At the outer end of each arm of a spraying drone, power leads come out of a 40 mm tube and turn back into a 24 mm wide channel above it. This piece covers that turn and carries a navigation lamp 30.4 mm across on its outer face. Take the tube's axis and the arm's flat end face as datum. The end face is about 48 mm wide, from 27 mm below the axis to about 33 mm above, where a motor overhangs it; the leads swing out 22 mm from it. Two 2.9 mm thread-forming screws enter it 18 mm to each side and 20 mm below the axis. On some arms a 14 mm hose elbow drops 7 mm to one side and 16 mm out, with a sealed lead on the other side. Sun, rain and pesticide reach it. Yearly need: 6,000.

A light cover that stands in the sun and carries no load suits ASA, moulded with 2 mm walls. The cap is 28 mm deep, so 26 mm inside clears the leads' 22 mm. Its sides taper 3 degrees and draw straight off the core.

The outline follows the arm's end face. Two hollow posts run the full depth inside, so long screws clamp the cap to the arm without bending its outer wall.

One notch in the underside does two jobs: it drains every cap, and on the arms with a hose it lets the elbow and lead out. It reaches 23.5 mm along the cap, just past the elbow's edge at 23, so one moulding serves all four arms. A 16 mm hole in the outer face passes the lamp's lead, and the flat round it seats the lamp.

The model, in CadQuery:

```python
"""Tip cap."""

from math import radians, tan
import cadquery as cq

SIDES = (1, -1)  # left, right
WALL = 2
BASE_FLOOR = -27
CAP_L, CAP_SCREWS = 28, [(18, -20), (-18, -20)]


def both_sides(half):
    """Corners for +x, completed by their mirror images."""
    return half + [(-x, y) for x, y in half[::-1]]


def cap_outline(wall=0):
    corners = both_sides([(24 - wall, BASE_FLOOR + wall), (25 - wall, 20), (15 - wall / 2, 32.6 - wall)])
    return (
        cq.Sketch()
        .polygon(corners + corners[:1])
        .vertices(">Y or >X or <X")
        .fillet(6 - wall)
        .reset()
        .vertices("<Y")
        .fillet(5 - wall)
        .reset()
    )


def cap_notch():
    """A drain, and the way out for the atomizer's hose and lead."""
    return (
        cq.Sketch()
        .polygon([(-14.6, -1), (12.6, -1), (12.3, 23.5), (-14.3, 23.5), (-14.6, -1)])
        .vertices(">Y")
        .fillet(3)
        .reset()
    )


def make_tip_cap():
    """Drawn with Z along the arm and Y up."""
    cap = cq.Workplane("XY").placeSketch(cap_outline()).extrude(CAP_L, taper=3)
    cap = cap.faces(">Z").edges().chamfer(1.2)

    spread = 2 * CAP_L * tan(radians(3))
    for side in SIDES:  # a shallow flute along the top, 9 mm to each side of the middle
        flute = (
            cq.Workplane("XY", origin=(side * 9, 34.1, 0))
            .rect(2.4, 4)
            .workplane(offset=CAP_L)
            .rect(2.4 + spread, 4 + spread)
            .loft(ruled=True)
        )
        cap = cap.cut(flute)

    cap = cap.cut(cq.Workplane("XY").placeSketch(cap_outline(WALL)).extrude(CAP_L - WALL, taper=3))

    # screw bosses and holes narrow downward; on the YX plane points are (y, x)
    pads = (
        cq.Sketch()
        .push([(y - 1.6, x * 1.08) for x, y in CAP_SCREWS])
        .rect(10, 10)
        .reset()
        .vertices()
        .fillet(3)
        .reset()
    )
    bosses = cq.Workplane("YX", origin=(0, 0, CAP_L - 1)).placeSketch(pads).extrude(CAP_L - 1, taper=0.6)
    inside = cq.Workplane("XY").placeSketch(cap_outline(1)).extrude(CAP_L - 1, taper=3)
    cap = cap.union(bosses.intersect(inside))

    holes = (
        cq.Workplane("YX", origin=(0, 0, CAP_L))
        .pushPoints([(y, x) for x, y in CAP_SCREWS])
        .circle(3.6 / 2)
        .extrude(CAP_L, taper=0.5)
    )
    cap = cap.cut(holes)

    cap = cap.cut(cq.Workplane("XZ", origin=(0, -18, 0)).placeSketch(cap_notch()).extrude(12))
    cap = cap.cut(cq.Workplane("XY", origin=(0, 0, CAP_L - 3)).circle(16 / 2).extrude(3))  # lamp lead
    return cap


result = make_tip_cap()
```
